- Carries a bioreactor's 6 mm stirrer shaft (1,400 rpm) on the lid, seals it at 0.5 bar and holds the motor. Heights are from the lid's top.
- Lid: 16 mm thick, M22 x 1.5, with a recess 27.4 x 1.6 mm for a 22 x 2 O-ring.
- Inside: lip seal 16 x 7 from 5 mm; bearings 19 x 6 from 15 and 41 mm, with a loose spacer between; 1 mm bore circlip from 47 mm; top seal 19 x 5 from 48 mm.
- Outside: the motor's sleeve, bored 24 mm and 23.5 mm deep, rests at 34 mm. Its M4 hand screw points inward at 44 mm, and its 2.5 mm pin at 55 mm reaches in to 9.9 mm radius. Peak torque is 0.2 N m.
- Leaks past the lip seal must show. No water may stand on the top seal.
- Broth below; steam at 121 °C, motor off. 300 a year.

Two bearings and two seals must share one axis, so all their seats open upward and are bored in one chucking. A 16 mm bore takes the lip seal, with a taper above to lead it in. One straight 19 mm bore takes everything else. 316L suits the broth.

- **Lid joint.** The 30 mm body lands on the lid outside the recess, so metal sets the O-ring's squeeze: 0.4 of 2 mm, or 20%.
- **Leaks.** A 2 mm hole at 13 mm height starts level with the lip seal's top face and drains the room below the bearing.
- **Motor seat.** The spigot is 23.94 mm across and 23 mm high, so the sleeve meets the shoulder first.
- **Torque.** Six 3 mm keyways put one within 30° of the pin, which presses with 0.2 / 0.011 = 18 N. They reach down to the top seal's face and drain it.
- **Hand screw.** It bears in a groove 0.67 mm deep, which catches it and keeps its marks off the fit. The wall there is still 1.8 mm.

CAD program (FreeCAD, mm):

```python
"""Bearing housing."""

import FreeCAD as App
import Part
from FreeCAD import Vector

BEARING_D, BEARING_W, BEARING_Z = 19, 6, (15, 41)  # 626, sealed on both sides, with steam-proof grease
HUB_THREAD = (22, 1.5)
SEAL_D, SEAL_W, SEAL_Z = 16, 7, 5
WEEP_D, WEEP_ANGLE = 2, 90  # drains the room between seal and bearing, and shows a leak
TOP_SEAL_W, TOP_SEAL_Z = 5, BEARING_Z[1] + BEARING_W + 1  # shuts the housing against steam while the motor is off
HOUSING_D, HOUSING_H, SEAT_D, SEAT_TOP, LOCK_Z = 30, 34, 24, 57, 44
KEYWAYS, KEYWAY_W, KEYWAY_Z = 6, 3, TOP_SEAL_Z + TOP_SEAL_W  # one takes the motor's pin, and all drain the top seal
HOUSING = [(HUB_THREAD[0], -13, 1), (HUB_THREAD[0], 0), (HOUSING_D, 0, 0.3), (HOUSING_D, HOUSING_H, 0.6), (SEAT_D - 0.06, HOUSING_H), (SEAT_D - 0.06, SEAT_TOP, 1)]
HOUSING_BORE = [(12, -13), (12, SEAL_Z), (SEAL_D, SEAL_Z), (SEAL_D, BEARING_Z[0] - 1.5), (SEAL_D + 0.8, BEARING_Z[0]),
                (BEARING_D, BEARING_Z[0]), (BEARING_D, SEAT_TOP, 0.5)]
HOUSING_RELIEF = (19.7, -3, 0)
LOCK_GROOVE = (22.6, LOCK_Z - 2.5, LOCK_Z + 2.5)  # takes the thumb screw's tip
CLIP_GROOVE = (20, BEARING_Z[1] + BEARING_W, BEARING_Z[1] + BEARING_W + 1.1)  # DIN 472
SPANNER_D, SPANNER_DEPTH, SPANNER_Z = 4, 2.5, 21
THUMB_ANGLE = 203
PIN_ANGLE = THUMB_ANGLE - 180
AXIS = Vector(0, 0, 1)


def contour(points):
    """The (radius, z) corners of a turned outline, with its chamfers."""
    ends = [(points[0][0] + 1, points[0][1]), *points, (points[-1][0] + 1, points[-1][1])]
    out = []
    for before, (d, z, *edge), after in zip(ends, ends[1:], ends[2:]):
        for other in (before, after) if edge else [None]:
            if other is None:
                out.append((d / 2, z))
            elif other[1] == z:
                out.append((d / 2 + edge[0] * (-1 if other not in points or other[0] < d else 1), z))
            else:
                out.append((d / 2, z + edge[0] * (1 if other[1] > z else -1)))
    return out


def bore_contour(points):
    """The same for a bore, whose chamfers open outward."""
    return [(-r, z) for r, z in contour([(-d, *rest) for d, *rest in points])]


def section(outline, bore):
    """Half the section of a turned piece, in the XZ plane."""
    corners = [Vector(r, 0, z) for r, z in contour(outline) + bore_contour(bore)[::-1]]
    return Part.Face(Part.makePolygon(corners + corners[:1]))


def outer_groove(d, z0, z1):
    """The ring to cut for a groove that leaves diameter d."""
    ring = Part.makeCylinder(HOUSING_D / 2, z1 - z0, Vector(0, 0, z0))
    return ring.cut(Part.makeCylinder(d / 2, z1 - z0, Vector(0, 0, z0)))


def radial_hole(d, depth, angle, z):
    """A hole from the housing's outside toward its axis."""
    hole = Part.makeCylinder(d / 2, depth, Vector(HOUSING_D / 2, 0, z), Vector(-1, 0, 0))
    return hole.rotated(Vector(0, 0, 0), AXIS, angle)


housing = section(HOUSING, HOUSING_BORE).revolve(Vector(0, 0, 0), AXIS, 360)

cuts = [outer_groove(*HOUSING_RELIEF), outer_groove(*LOCK_GROOVE)]
cuts.append(Part.makeCylinder(CLIP_GROOVE[0] / 2, CLIP_GROOVE[2] - CLIP_GROOVE[1], Vector(0, 0, CLIP_GROOVE[1])))
for a in range(0, 360, 90):
    cuts.append(radial_hole(SPANNER_D, SPANNER_DEPTH, a, SPANNER_Z))
cuts.append(radial_hole(WEEP_D, HOUSING_D / 2, WEEP_ANGLE, SEAL_Z + SEAL_W + WEEP_D / 2))

keyway = Part.makeBox(SEAT_D / 2, KEYWAY_W, SEAT_TOP - KEYWAY_Z, Vector(SEAT_D / 4, -KEYWAY_W / 2, KEYWAY_Z))
for i in range(KEYWAYS):
    cuts.append(keyway.rotated(Vector(0, 0, 0), AXIS, PIN_ANGLE + i * 360 / KEYWAYS))

result = housing.cut(cuts).removeSplitter()
Part.show(result)
```
